- Upper housing of a parcel robot that works indoors in paper dust and gets kicked now and then.
- Datum: floor level, midway between the wheels; x right, y rearward, mm.
- Lower housing: 350 x 440 in plan, bowed. The seam runs at z 39 at the corners, 48 at the nose, 73 over the wheels, 77 at the tail. A tongue stands 4 above the seam, but no higher than z 66, and 1.45 inside the skin.
- Eight posts, tops at z 92.5, tapped M3: (±163,±55), (±150,-151), (±118,176). Screws go in from above, with 2 mm shoulders.
- Two 8 mm arms pass through the roof at y -55 and -115, sweeping x -140 to 26.
- Four 15 mm rubber rests with M4 studs, at (±54,±182), carry a tray at z 131 with 5 kg on it.
- A tray carrier's underside lies at z 121.
- Nose window: 270 wide at z 93, narrowing to 88 at z 67.
- Needed: 3,000 a year.

Kicks ask for a tough plastic, and 3,000 a year pays for a mould, so this is PC-ABS with a 2.5 mm wall and 1.5° of draft. The roof lies at z 118, 3 mm under the carrier.

The mould parts along the wavy seam. Only the window needs a slide. Inside the seam the wall thins to a 1.2 mm lip that laps the tongue with 0.25 mm of play, so the two housings line up and share a knock.

Eight notches in the top edge let a key reach the post screws from above. Each ends in a 2 mm floor that stands on its post. The screw's shoulder is as long as that floor is thick, so the plastic isn't squeezed and won't creep.

The arm slots are 10 mm wide, 1 mm clear on each side of an arm. Five ribs, 6 mm high, stiffen the roof. They are 1.4 mm thick at the root, a little over half the wall, to limit sink marks. The rests stand in 2 mm recesses over bosses with holes for threaded inserts.

The part in build123d (millimetres):

```python
"""Shell."""

import functools
import math
from build123d import *

def polar(radius, angle, about=(0, 0)):
    return about[0] + radius * math.cos(math.radians(angle)), about[1] + radius * math.sin(math.radians(angle))


def slope(angle):
    return math.tan(math.radians(angle))


def at_height(points, z):
    return [(x, y, z) for x, y in points]


def crossing(a, reach_a, b, reach_b):
    """The point at these distances from a and b, on the left of the line from a to b."""
    span = math.dist(a, b)
    turn = math.acos((reach_a**2 + span**2 - reach_b**2) / (2 * reach_a * span))
    return polar(reach_a, heading(a, b) + math.degrees(turn), a)


def heading(a, b):
    return math.degrees(math.atan2(b[1] - a[1], b[0] - a[0]))


HALF_W, HALF_L = 175, 220  # at the seam's lowest level
SIDE_R, END_R, CORNER_R = 2200, 240, 68  # in plan
TOP, EDGE_R = 118, 20
WALL = 2.5
SHELL_DRAFT = 1.5
SEAM_LOW = 39
SEAM_NOSE = 48
SEAM_WHEEL = 73
SEAM_TAIL = 77
LAP_H = 5
LAP_LIP = 1.2
SEAM_TURN_X, SEAM_TURN_Y = 140, 160  # where the seam is lowest
SIDE_SEAM = [(0, SEAM_WHEEL), (30, 69), (66, 58), (108, 45), (SEAM_TURN_Y, SEAM_LOW)]  # y, z
NOSE_SEAM = [(0, SEAM_NOSE), (70, 43), (SEAM_TURN_X, SEAM_LOW)]  # x, z
TAIL_HALF = 38
TAIL_SEAM = [(47, 68), (95, 50), (SEAM_TURN_X + 10, SEAM_LOW)]  # x, z
WINDOW = [(135, 93), (128, 82), (49, 78), (44, 67)]  # x, z of the right half
NOTCH_W, NOTCH_Z, NOTCH_INSET = 9, 97, 11
NOTCH_SIDE_Y, NOTCH_NOSE_ANGLE, NOTCH_TAIL_ANGLE = 55, 36, 31
WELL_D, WELL_Z, WELL_WALL = 6.6, 94.5, 2  # screw wells under the notches
ARM_YS = (-55, -115)
SLOT_X, SLOT_W = (-145, 28), 10
REST_X = 54
REST_Y = 182
REST_STUD_L = 10
RECESS_D, RECESS_DEEP = 20, 2  # each rest stands in a recess
REST_Z = TOP - RECESS_DEEP
RIB_T, RIB_H, RIB_YS, RIB_HALF = 1.4, 6, (-150, -85, -10, 55, 120), 135
CLEAR = {2: 2.4, 3: 3.4, 4: 4.5, 5: 5.5}  # ISO 273 medium
INSERT_D = 5
BASE_Z = 13.5
BASE_T = 4
DECK = BASE_Z + BASE_T
PILLAR_L = 75
PILLAR_TOP = DECK + PILLAR_L
REST_BOSS_D, REST_BOSS_H = 10, REST_STUD_L
UP = (Align.CENTER, Align.CENTER, Align.MIN)
DOWN = (Align.CENTER, Align.CENTER, Align.MAX)
FAR = 300  # beyond every piece


def plan(z, half_w, half_l, side_r, end_r, corner_r):
    """Bowed sides, bowed ends and round corners."""
    x, y = crossing((half_w - side_r, 0), side_r, (0, half_l - end_r), end_r)
    with BuildSketch(Plane.XY.offset(z)) as outline:
        with BuildLine():
            for s in (1, -1):
                ThreePointArc((s * x, -s * y), (s * half_w, 0), (s * x, s * y))
                ThreePointArc((s * x, s * y), (0, s * half_l), (-s * x, s * y))
        make_face()
        fillet(outline.vertices(), corner_r)
    return outline.sketch


def body_plan(z, inset):
    return plan(z, HALF_W - inset, HALF_L - inset, SIDE_R - inset, END_R - inset, CORNER_R - inset)


@functools.cache
def shell_body(inset=0):
    """The shell's outer form, or the form that lies by inset inside it."""
    with BuildPart() as form:
        extrude(body_plan(0, inset - SEAM_LOW * slope(SHELL_DRAFT)), TOP - inset, taper=SHELL_DRAFT)
        fillet(form.edges().group_by(Axis.Z)[-1], EDGE_R - inset)
    return form.part


def wave(plane, points, shift, lead=()):
    """What lies under a symmetric line that runs through lead and points, and ends level."""
    with BuildSketch(plane) as under:
        with BuildLine():
            for side in (1, -1):
                straight, curved = ([(side * u, z + shift) for u, z in run] for run in (lead, points))
                if lead:
                    Polyline(*straight, curved[0])
                first = Vector(curved[1]) - Vector(curved[0]) if lead else (side, 0)
                Spline(*curved, tangents=(first, (side, 0)))
                Polyline(curved[-1], (side * FAR, curved[-1][1]), (side * FAR, -FAR))
            Line((-FAR, -FAR), (FAR, -FAR))
        make_face()
    return under.sketch


@functools.cache
def under_seam(shift=0):
    """All that lies under the wavy seam between shell and skirt."""
    with BuildPart() as under:
        extrude(wave(Plane.YZ, SIDE_SEAM, shift), FAR, both=True)
        Box(2 * FAR, 2 * SEAM_TURN_Y, 2 * FAR, mode=Mode.INTERSECT)
        extrude(wave(Plane.XZ.offset(SEAM_TURN_Y), NOSE_SEAM, shift), FAR - SEAM_TURN_Y, dir=(0, -1, 0))
        extrude(wave(Plane.XZ.offset(-SEAM_TURN_Y), TAIL_SEAM, shift, ((0, SEAM_TAIL), (TAIL_HALF, SEAM_TAIL))), FAR - SEAM_TURN_Y, dir=(0, 1, 0))
    return under.part


def window_prism(grow=0):
    with BuildPart() as prism:
        with BuildSketch(Plane.XZ.offset(SEAM_TURN_Y)):
            Polygon(*[(-x, z) for x, z in WINDOW], *WINDOW[::-1], align=None)
            if grow:
                offset(amount=grow, kind=Kind.INTERSECTION)
        extrude(amount=FAR - SEAM_TURN_Y)
    return prism.part


def notch_places():
    """The eight shell screws, each with its x axis pointing out through the wall."""
    flank, bow = (HALF_W - SIDE_R, 0), math.degrees(math.asin(NOTCH_SIDE_Y / SIDE_R))
    corner = crossing((0, END_R - HALF_L), END_R - CORNER_R, flank, SIDE_R - CORNER_R)
    right = [(polar(SIDE_R - NOTCH_INSET, angle, flank), angle) for angle in (-bow, bow)]
    right.append((polar(CORNER_R - NOTCH_INSET, -NOTCH_NOSE_ANGLE, corner), -NOTCH_NOSE_ANGLE))
    right.append((polar(END_R - NOTCH_INSET, 90 - NOTCH_TAIL_ANGLE, (0, HALF_L - END_R)), 90 - NOTCH_TAIL_ANGLE))
    return [Location((side * x, y, 0), (0, 0, angle if side > 0 else 180 - angle)) for side in (1, -1) for (x, y), angle in right]


def notch_forms(grow, floor):
    """The notches in the shell's top edge, or the walls round them."""
    with BuildPart() as notch:
        with BuildSketch(Plane.XY.offset(floor)):
            with Locations((NOTCH_INSET, 0)):
                SlotCenterToCenter(2 * NOTCH_INSET, NOTCH_W + 2 * grow)
        extrude(amount=TOP + 1 - floor, taper=-SHELL_DRAFT)
    return [place * notch.part for place in notch_places()]


PILLARS = [(place.position.X, place.position.Y) for place in notch_places()]
RESTS = [(x, y) for y in (-REST_Y, REST_Y) for x in (-REST_X, REST_X)]


def rest_recesses(grow=0):
    """The recesses that the rests stand in, or the walls round them."""
    with BuildPart() as recesses:
        with Locations(*at_height(RESTS, REST_Z - grow)):
            Cone(RECESS_D / 2 + grow, RECESS_D / 2 + grow + RECESS_DEEP, 3 * RECESS_DEEP, align=UP)
    return recesses.part


@functools.cache
def shell_room():
    """The hollow of the shell, round its screw wells, bosses and ribs."""
    with BuildPart() as room:
        add(shell_body(WALL))
        add(notch_forms(WELL_WALL, PILLAR_TOP), mode=Mode.SUBTRACT)
        with BuildSketch(Plane.XY.offset(TOP - WALL - RIB_H)):
            with Locations(*[(0, y) for y in RIB_YS]):
                SlotOverall(2 * RIB_HALF, RIB_T - 2 * RIB_H * slope(1))
        extrude(amount=RIB_H + 1, taper=-1, mode=Mode.SUBTRACT)
        add(rest_recesses(WALL), mode=Mode.SUBTRACT)
        with Locations(*at_height(RESTS, REST_Z - REST_BOSS_H)):
            Cone(REST_BOSS_D / 2, REST_BOSS_D / 2 + REST_BOSS_H * slope(SHELL_DRAFT), REST_BOSS_H, align=UP, mode=Mode.SUBTRACT)
    return room.part


@functools.cache
def shell_outside():
    """The shell as a solid, with all that is sunk into it from above."""
    with BuildPart() as form:
        add(shell_body())
        add(notch_forms(0, NOTCH_Z), mode=Mode.SUBTRACT)
        with Locations(*at_height(PILLARS, WELL_Z)):
            Cylinder(WELL_D / 2, NOTCH_Z - WELL_Z, align=UP, mode=Mode.SUBTRACT)
            Cylinder(CLEAR[4] / 2, WELL_Z - PILLAR_TOP, align=DOWN, mode=Mode.SUBTRACT)
        with BuildSketch(Plane.XY.offset(TOP - WALL - 1)):
            with Locations(*[(sum(SLOT_X) / 2, y) for y in ARM_YS]):
                RectangleRounded(SLOT_X[1] - SLOT_X[0], SLOT_W, 3)
        extrude(amount=WALL + 2, taper=-SHELL_DRAFT, mode=Mode.SUBTRACT)
        add(rest_recesses(), mode=Mode.SUBTRACT)
        with Locations(*at_height(RESTS, REST_Z)):
            Cylinder(INSERT_D / 2, REST_BOSS_H, align=DOWN, mode=Mode.SUBTRACT)
    return form.part


def lap(inset, height):
    """What lies by inset inside the shell's skin, up to that height over the seam."""
    with BuildPart() as form:
        add(shell_body(inset))
        add(under_seam(height), mode=Mode.INTERSECT)
    return form.part


with BuildPart() as shell:
    add(shell_outside())
    add(shell_room(), mode=Mode.SUBTRACT)
    add(under_seam(), mode=Mode.SUBTRACT)
    add(lap(LAP_LIP, LAP_H), mode=Mode.SUBTRACT)
    add(window_prism(), mode=Mode.SUBTRACT)

result = shell.part
```
